We need the right half of a cart's outer wall, from mid front round the side to mid rear, where it meets the left half. Datum: cart centre on the floor, x forward, y left, z up.

- The deck's underside is at z = 328; its plan is 1,400 x 850 mm with 100 mm corner radii. Behind x = -170 a hatch lip hangs to z = 314.
- Brackets with M5 threads stand at y = -423.5, x = -320 and 510, z = 110.
- Wheel screws on a 60 mm circle at x = 0, z = 100 must be reached from outside.
- Bumper parts lie under both ends, beyond x = ±603, up to z = 138.
- The front panel's M3 screws sit at y = -279, z = 192 and 284. Its switch nuts, 30 mm across, sit at y = -5, z = 218 and 268.

It sees knocks and splashes, no working load. Ten a year.

Knocks and splashes ask for a closed skin, not a structure: 1.5 mm DC01, laser-cut flat with every opening in it, then rolled at two corners to 100 mm outside radius. The half wall is a strip about 2.16 m long, which an ordinary sheet holds; the whole loop would need 4.3 m.

The top edge meets the deck at z = 328 and drops to 313 behind x = -170, 1 mm under the hatch lip. The lower edge is at z = 86 and rises to 140 at both ends, 2 mm above the bumper.

An arch 200 mm wide, with its top at z = 160, opens the way to the wheel screws. The bracket holes are 7 mm for M5, so the wall can shift 1 mm each way when it is fitted. At the front seam a notch 30 mm wide, from z = 194 to 286, clears the switch nuts. Two 4.2 mm holes take clinch nuts for the panel.

The part in build123d (millimetres):

```python
"""Skirt right."""

import math
from collections import namedtuple
from functools import cache
from build123d import *

PITCH = {2.5: 0.45, 3: 0.5, 4: 0.7, 5: 0.8, 6: 1, 8: 1.25, 10: 1.5, 12: 1, 20: 1.5, 22: 1}
CLINCH_HOLE = 4.2
UP, DOWN = (0, 0, 1), (0, 0, -1)
CART_L, CART_W, CORNER_R = 1400, 850, 100
DECK_Z = 330
DECK_T = 2
SKIRT_T = 1.5
SKIRT_Z = 86
SKIRT_END_Z = 140
ARCH_W, ARCH_Z, ARCH_R = 200, 160, 60
HATCH_X, HATCH_GAP, HATCH_LIP = -170, 1, 14
SKIRT_SCREW_X, SKIRT_SCREW_Z, SKIRT_HOLE = (-320, 510), 110, 7
PANEL_Z = 238
PANEL_SCREWS = [(y, PANEL_Z + z) for y in (-279, 279) for z in (-46, 46)]
PANEL_WINDOW = (-30, 245, 194, 286)  # from y, to y, from z, to z
Bore = namedtuple("Bore", "at along d depth kind sink", defaults=("plain", 0))  # kind: plain, tap or ream; sink: the countersink's diameter


def facing(at, way):
    """A place whose Z points along way."""
    return Plane(origin=tuple(at), z_dir=tuple(way)).location


def turned(section, axis=Axis.Z):
    """The solid of a half section [(radius, height), ...] about Z."""
    with BuildPart() as part:
        with BuildSketch(Plane.XZ):
            Polygon(*section, align=None)
        revolve(axis=axis)
    return part.part.solid()


def drill_depth(hole):
    return hole.depth + (2 * PITCH[hole.d] if hole.kind == "tap" else 0.5 if hole.kind == "ream" else 0)


def drill_d(hole):
    return round(hole.d - PITCH[hole.d] + 0.01, 1) if hole.kind == "tap" else hole.d - 0.2 if hole.kind == "ream" else hole.d


@cache
def hole_shape(hole):
    r, core, deep = hole.d / 2, drill_d(hole) / 2, drill_depth(hole)
    mouth = [(hole.sink / 2, 0), (r, r - hole.sink / 2)] if hole.sink else [(r, 0)]
    pilot = [(core, -hole.depth), (core, -deep)] if core < r else []
    return turned([(0, 0), *mouth, (r, -hole.depth), *pilot, (0, -deep - 0.6 * core)])


def drilled(holes):
    """The room that these holes take, each with its drill's point."""
    return [facing(h.at, -Vector(h.along)) * hole_shape(h._replace(at=0, along=0)) for h in holes]


def bent_strip(points, t, radius):
    """The section of a bent sheet whose middle line runs through points; radius is the inner one."""
    path = [Vector(p) for p in points]
    ways = [(b - a).normalized() for a, b in zip(path, path[1:])]
    left = [Vector(-w.Y, w.X) for w in ways]
    mitres = [left[0], *((a + b) / (1 + a.dot(b)) for a, b in zip(left, left[1:])), left[-1]]
    with BuildSketch() as section:
        Polygon(*[p - m * (t / 2) for p, m in zip(path, mitres)], *[p + m * (t / 2) for p, m in zip(path, mitres)][::-1], align=None)
        for p, m, a, b in zip(path[1:], mitres[1:], ways, ways[1:]):
            inward = math.copysign(t / 2, a.cross(b).Z)
            for corner, r in ((p + m * inward, radius), (p - m * inward, radius + t)):
                fillet(section.vertices().sort_by_distance(corner)[0], r)
    return section.sketch


def placed(plane, holes):
    return [h._replace(at=tuple(plane.from_local_coords(h.at)), along=tuple(plane.from_local_coords(h.along) - plane.origin)) for h in holes]


REAR_TOP = DECK_Z - DECK_T - HATCH_LIP - HATCH_GAP
PANEL = Plane((CART_L / 2, 0, 0), (0, 1, 0), (1, 0, 0))


def skirt_holes(side):
    return placed(PANEL, [Bore((y, z, 0), DOWN, CLINCH_HOLE, SKIRT_T + 1) for y, z in PANEL_SCREWS if y * side > 0])


@cache
def make_skirt(side):
    x, y = (CART_L - SKIRT_T) / 2, side * (CART_W - SKIRT_T) / 2
    with BuildPart() as skirt:
        extrude(Plane.XY.offset(SKIRT_Z) * bent_strip([(-x, 0), (-x, y), (x, y), (x, 0)], SKIRT_T, CORNER_R - SKIRT_T), DECK_Z - DECK_T - SKIRT_Z, dir=UP)
        with BuildSketch(Plane.XZ):
            with Locations((0, ARCH_Z)):
                RectangleRounded(ARCH_W, 2 * ARCH_Z, ARCH_R, align=(Align.CENTER, Align.MAX))
            with Locations((-CART_L / 2, SKIRT_END_Z), (CART_L / 2, SKIRT_END_Z)):
                Rectangle(2 * CORNER_R + 4, SKIRT_END_Z, align=(Align.CENTER, Align.MAX))
            with Locations((HATCH_X, REAR_TOP)):
                Rectangle(CART_L, 30, align=(Align.MAX, Align.MIN))
            with Locations(*[(x, SKIRT_SCREW_Z) for x in SKIRT_SCREW_X]):
                Circle(SKIRT_HOLE / 2)
        extrude(amount=CART_W, both=True, mode=Mode.SUBTRACT)
        with BuildSketch(PANEL):
            y0, y1, z0, z1 = PANEL_WINDOW
            with Locations(((y0 + y1) / 2, (z0 + z1) / 2)):
                RectangleRounded(y1 - y0, z1 - z0, 5)
        extrude(amount=-5, mode=Mode.SUBTRACT)
        add(drilled(skirt_holes(side)), mode=Mode.SUBTRACT)
    return skirt.part


result = make_skirt(-1)
```
